The front wall of a light-tight imaging chamber frames the mouth for a lamp drawer, is the seat for the door's foam seal and carries the door's hinges. With x from the centre and z up from the bench, it fits a housing 377.6 mm wide inside, stands on a base at z = 20 and meets side walls with inner faces at x = ±163.3 and an upper front sheet that ends at z = 447; the drawer is 300 mm wide from z = 45 up, and its slides fill the space to the walls from z = 59.5 up, and the seal, 7 mm wide, runs round x = -170 to 176, z = 36 to 435. Two hinges at x = -180.5, z = 122 and 382, with bodies 18 mm high and M3 screws 33 apart into threaded plates behind, bring 23 N m when the open door is knocked, an M16 door switch sits at x = -150, z = 417, and 300 are made yearly.

One flat face must seat the seal and take the door's leverage, so this wall is 3 mm thick where 1.2 mm would do for a mere cover. That makes it (3 / 1.2)³ = 16 times as stiff in bending. It is laser-cut DC01 steel, powder coated matt black.

The plate is 374 x 442 mm, which leaves 1.8 mm to the housing at each side. At the top it overlaps the upper sheet by 15 mm, so that joint has no straight gap for light.

The mouth is flush with the side walls, to let the slides through. It starts at z = 43, 2 mm below the drawer, where the seal's lower run ends. It stops at z = 352, and the solid part above carries the door switch in a 16.3 mm hole.

Notches 20 mm high, open to the left edge, let the hinge bodies in with 1 mm to spare above and below. The hinge screws pass through 3.4 mm holes to the threaded plates. How the wall stands the knock is to be tested.

The model, in OpenSCAD:

```openscad
// Darkroom front.

$fn = 96;

PLATE = 3;
M3_CLEAR = 3.4;
X = 190;
FOOT_H = 12;
BASE_T = 8;
DECK = FOOT_H + BASE_T;
BROW = 462;
HINGE_Z = [122, 382];
HINGE_X = -180.5;
HINGE_W = 12;
HINGE_PITCH = 33;
CUP_L = 18;
HINGE_SCREWS = [for (z = HINGE_Z, s = [-1, 1]) [HINGE_X, z + s * HINGE_PITCH / 2]];
MORTISE_PLAY = 1;
DOOR_SWITCH = [-150, 417];
DOOR_SWITCH_D = 16;
DRAWER_X = 150;
DRAWER_Z = 45;
SLIDE_T = 13.3;
DARK_X = DRAWER_X + SLIDE_T;
MOUTH_Z = [DRAWER_Z - 2, 352];
MASK_X = X - 3;

// The plane of x and z at y; it faces the front.
module upright(y) {
    translate([0, y, 0]) rotate([90, 0, 0]) children();
}

module rounded_rectangle(w, h, r) {
    offset(r) square([w - 2 * r, h - 2 * r], center = true);
}

module circles(d, points) {
    for (p = points) translate(p) circle(d = d);
}

module cup_notches() {
    for (z = HINGE_Z)
        translate([-X, z - CUP_L / 2 - MORTISE_PLAY])
            square([X + HINGE_X + HINGE_W / 2 + MORTISE_PLAY, CUP_L + 2 * MORTISE_PLAY]);
}

upright(2 * PLATE)
    linear_extrude(PLATE)
        difference() {
            translate([0, (DECK + BROW) / 2])
                rounded_rectangle(2 * MASK_X, BROW - DECK, 2);
            translate([0, (MOUTH_Z[0] + MOUTH_Z[1]) / 2])
                rounded_rectangle(2 * DARK_X, MOUTH_Z[1] - MOUTH_Z[0], 10);
            circles(M3_CLEAR, HINGE_SCREWS);
            circles(DOOR_SWITCH_D + 0.3, [DOOR_SWITCH]);
            cup_notches();
        }
```
